Ice cream mix in a hopper is stirred by a paddle that has no shaft through the floor. A rotor below the floor drags it round by magnets. Design that rotor.

- Datum: the gearmotor's mounting face, axis upward.
- Motor shaft: 8 mm diameter with one flat 3 mm from the axis, ending at 22 mm.
- A mounting plate and screw heads fill the space up to 4 mm.
- The hopper's floor is at 31 mm. The rotor must come as near as it safely can.
- It turns in a round well of 66 mm diameter.
- The paddle holds four magnets, 15 mm across, equally spaced on a 20 mm radius. The rotor carries four bought magnets, 15 x 5 mm, to match.
- It passes 0.5 N·m at 50 rpm; then the magnets slip.
- The well is cold and collects condensation.

Yearly need: 360.

Four magnets on a 20 mm radius need a disc of about 60 mm, which leaves 3 mm all round in the well. I turn it from 6061 aluminium: it is quick to machine and will not rust in the damp.

The piece starts 5 mm above the motor's face and is 25 mm high, so its top runs 1 mm under the hopper's floor. The magnets sit flush there in milled pockets, 15.1 mm wide and 5 deep, with 0.1 mm for adhesive. At slip each magnet pulls sideways with only 0.5 / 0.02 / 4 = 6.25 N.

Only the top 11 mm has the full diameter. Below it a 20 mm hub leaves an M4 set screw open from the side. The screw is 7 mm up the hub and bears on the shaft's flat. The bore is 8 mm right through.

The part in CadQuery (millimetres):

```python
"""Magnet disc. z = 0 is the hub's lower end, 5 mm above the gearmotor's mounting face; z points up."""

import cadquery as cq

GLUE = 0.1
MAGNET_D = 15
MAGNET_T = 5
MAGNET_R = 20
SET_SCREW_Z = 7
MAGNET_DISC = [(19, 0), (20, 0.5), (20, 14), (60, 14), (60, 24.5), (59, 25)]


def make_magnet_disc():
    top = MAGNET_DISC[-1][1]
    profile = [(8, 0)] + MAGNET_DISC + [(8, top)]
    disc = (
        cq.Workplane("XZ")
        .polyline([(d / 2, z) for d, z in profile])
        .close()
        .revolve(360, (0, 0), (0, 1))
    )
    magnets = (
        cq.Workplane("XY", origin=(0, 0, top))
        .polarArray(MAGNET_R, 45, 360, 4)
        .circle((MAGNET_D + GLUE) / 2)
        .extrude(-MAGNET_T)
    )
    set_screw = cq.Workplane("YZ", origin=(0, 0, SET_SCREW_Z)).circle(4 / 2).extrude(11)
    return disc.cut(magnets).cut(set_screw)


result = make_magnet_disc()
```
